Please design the panel under a wheelchair's seat cushion. Three cross tubes of 25 mm diameter carry it. With the rear tube as datum, the others lie 145 and 343 mm ahead. All have pilot holes for 4.2 mm tapping screws, 150 mm either side of the middle. Side plates limit the width to 437 mm.

The user weighs 100 kg. He may sit anywhere, and slides to the very front edge before standing up, so count on 1,000 N there as well as between the tubes. Thighs need support to at least 50 mm ahead of the front tube, and the seat should be 450 mm deep or more.

A foam cushion is glued on top, and a cloth band round the edge. The whole seat swings down with each lift, so every gram is moved. 200 a year, indoors.

Three places bend most: the front edge, the 198 mm span between the middle and front tubes, and the front ends of the openings in that span.

- **Front edge:** it overhangs the front tube by 57 mm. 1,000 N there gives 57 N m over 396 × 6² / 6 = 2,376 mm³, or 24 MPa.
- **Span:** 1,000 N spread over it gives 1,000 × 198 / 8 = 24.8 N m. The openings leave 204 mm of width, so the stress is 20 MPa.
- **Behind the front tube:** the load on the front edge also bends the board back to the middle tube. Front openings of 160 mm would reach their full width 31 mm behind the front tube, where 57 × 167 / 198 = 48 N m is left on 204 × 6² / 6 = 1,224 mm³, or 39 MPa. So they are only 90 mm long, and reach it 101 mm behind the tube, where 57 × 97 / 198 = 28 N m gives 23 MPa.
- **Thickness:** 6 mm covers all three cases, at less than half of the 50 MPa or so that birch plywood this thin bears along its face grain. With the longer openings the third would leave a margin of only 1.3, too little for a seat that is loaded so at every rise. The shorter ones add about 55 g.
- **Grain:** the face grain runs fore and aft, across the tubes, where the bending is.
- **Openings:** twelve, in three rows between and behind the tubes, to save weight. The middle 132 mm stays whole, as does everything forward of a line 89 mm behind the front tube.
- **Plan:** 462 × 396 mm, with 25 mm corners that the cloth band can follow.

I use birch plywood, which takes the cushion's glue well. The laser cuts it, the six screw holes are drilled, and it is painted.

The part in build123d (millimetres):

```python
"""Seat board."""

import math
from build123d import *

def polar(point, length, angle):
    return (point[0] + length * math.cos(math.radians(angle)), point[1] + length * math.sin(math.radians(angle)))


def heading(a, b):
    return math.degrees(math.atan2(b[1] - a[1], b[0] - a[0]))


SIDES = RIGHT, LEFT = -1, 1
CLEAR = {3: 3.4, 4: 4.5, 5: 5.5, 6: 6.6, 8: 8.5}
SEAT_Y, SEAT_BARS, MIDDLE_BAR = (218.7, 222.7), [(205, 511), (545, 557)], 145
SEAT_ANGLE = heading(*SEAT_BARS)
SEAT_BARS = [SEAT_BARS[0], polar(SEAT_BARS[0], MIDDLE_BAR, SEAT_ANGLE), SEAT_BARS[1]]
SEAT_FROM = -62
SEAT_TO = 400
SEAT_W = 396
SEAT_BOARD_T = 6
BOARD_SCREW_Y = 150
BOARD_R = 25
SEAT_VENTS = [(-32, 30), (72, 110), (209, 90)]  # middle and length of each row; the last ends well behind the front tube, where a load on the front edge bends the board most
VENT_Y = (90, 150)
SEAT_VENT_W = 48


def rounded_edges(corners):
    """The edges of a closed outline through (x, y) or (x, y, radius)."""
    ends = []
    for before, corner, after in zip(corners[-1:] + corners[:-1], corners, corners[1:] + corners[:1]):
        here = Vector(*corner[:2])
        back, ahead = ((Vector(*other[:2]) - here).normalized() for other in (before, after))
        radius, half = sum(corner[2:]), math.radians(back.get_angle(ahead)) / 2
        cut = radius / math.tan(half)
        ends.append((here + back * cut, here + (back + ahead).normalized() * (radius / math.sin(half) - radius) if radius else None, here + ahead * cut))
    edges = []
    for (start, middle, end), following in zip(ends, ends[1:] + ends[:1]):
        if middle is not None:
            edges.append(Edge.make_three_point_arc(start, middle, end))
        if (following[0] - end).length > 1e-6:
            edges.append(Edge.make_line(end, following[0]))
    return edges


def face_up(edges):
    face = Face(Wire(edges))
    return face if face.normal_at().Z > 0 else -face


SEAT_SCREWS = [(math.dist(SEAT_BARS[0], bar), side * BOARD_SCREW_Y) for bar in SEAT_BARS for side in SIDES]
SEAT_PLAN = (SEAT_FROM, SEAT_TO, SEAT_W)


def plan(rear, front, width, out=0, radius=BOARD_R):
    return [(x, y * (width / 2 + out), radius + out) for x, y in ((rear - out, -1), (front + out, -1), (front + out, 1), (rear - out, 1))]


size = SEAT_PLAN
thickness = SEAT_BOARD_T
screws = SEAT_SCREWS
vents = SEAT_VENTS
vent_width = SEAT_VENT_W

with BuildPart() as panel:
    with BuildSketch():
        add(face_up(rounded_edges(plan(*size))))
        with Locations(*screws):
            Circle(CLEAR[4] / 2, mode=Mode.SUBTRACT)
        for x, length in vents:
            with Locations(*[(x, side * y) for y in VENT_Y for side in SIDES]):
                RectangleRounded(length, vent_width, 12, mode=Mode.SUBTRACT)
    extrude(amount=thickness)

result = panel.part
```
